We need the lug that hangs a floor scrubber's brush lift from its frame; two per machine, 3,000 a year. It hangs under a 10 mm steel base plate. Take the plate's underside and the pins' upright line as datum.

Two level 10 mm pins pass through it, 42 and 97 mm below the plate. The plate offers two 11 mm through holes, 11 mm ahead of and behind the pins' line. The lift arms run outside; their bush flanges start 3.8 mm outboard of the holes' centres. A cross bar on the upper arms sweeps to within 22 mm ahead of the line.

If the brushes catch on a sill, the lower pin pushes with 1,100 N fore or aft, and the upper one with 600 N the other way. Detergent spray reaches it.

The sill case decides the shape. At the neck, 14 mm below the base plate, the two pins give 1,100 × 83 − 600 × 28 = 74 N m. A plate 6 mm thick and 32 mm wide has 1,024 mm³ there, so it sees about 73 MPa, against 235 MPa for S235.

It is laser cut flat and needs no bend. Two tenons, 9 by 6 mm, stand in the base plate's round holes. Their diagonal is 10.8 mm, so they locate in 11 mm, and they are plug welded. The top widens to 42 mm to give the tenons shoulders, and still stays inside the cross bar's sweep.

The pin holes are drilled to 10.2 mm. The lower end is round about its pin, which leaves 10.9 mm of steel around the hole. At 6 mm thick, the outer face stays 0.8 mm clear of the bush flanges. The lug is powder coated with the welded frame against the spray.

The part in FreeCAD (millimetres):

```python
"""Deck hanger. z counts up from the floor: the base plate's underside lies at z = 222, and the pins' upright line at y = 0."""

import FreeCAD as App
import Part
from FreeCAD import Vector

BODY_Z = 232
BASE_T = 10
PLATE_T = 6
BASE_Z = BODY_Z - BASE_T
TENON_L = 8
TENONS = {"hanger": (-11, 11)}
ARM_Z = (125, 180)
LUG_BORE = 10.2
X = Vector(1, 0, 0)


def both_halves(corners):
    return corners + [(-c[0], *c[1:]) for c in reversed(corners)]


heights = ARM_Z
width = 32

corners = both_halves([(21, BASE_Z), (21, BASE_Z - TENON_L), (width / 2, BASE_Z - 14), (width / 2, min(heights))])
points = [Vector(0, y, z) for y, z in corners[4:] + corners[:4]]
outline = Part.makePolygon(points)
round_end = Part.Arc(points[-1], Vector(0, 0, min(heights) - width / 2), points[0]).toShape()
lug = Part.Face(Part.Wire(outline.Edges + [round_end])).extrude(X * PLATE_T)

neck = [
    e for e in lug.Edges
    if abs(abs(e.CenterOfMass.y) - width / 2) < 1e-3 and abs(e.CenterOfMass.z - (BASE_Z - 14)) < 1e-3
]
lug = lug.makeFillet(4, neck)

tenons = [
    Part.makeBox(PLATE_T, 9, 2 * TENON_L, Vector(0, y - 9 / 2, BASE_Z - TENON_L))
    for y in TENONS["hanger"]
]
lug = lug.multiFuse(tenons).removeSplitter()

for z in heights:
    lug = lug.cut(Part.makeCylinder(LUG_BORE / 2, 20, Vector(-10, 0, z), X))

result = lug
Part.show(result)
```
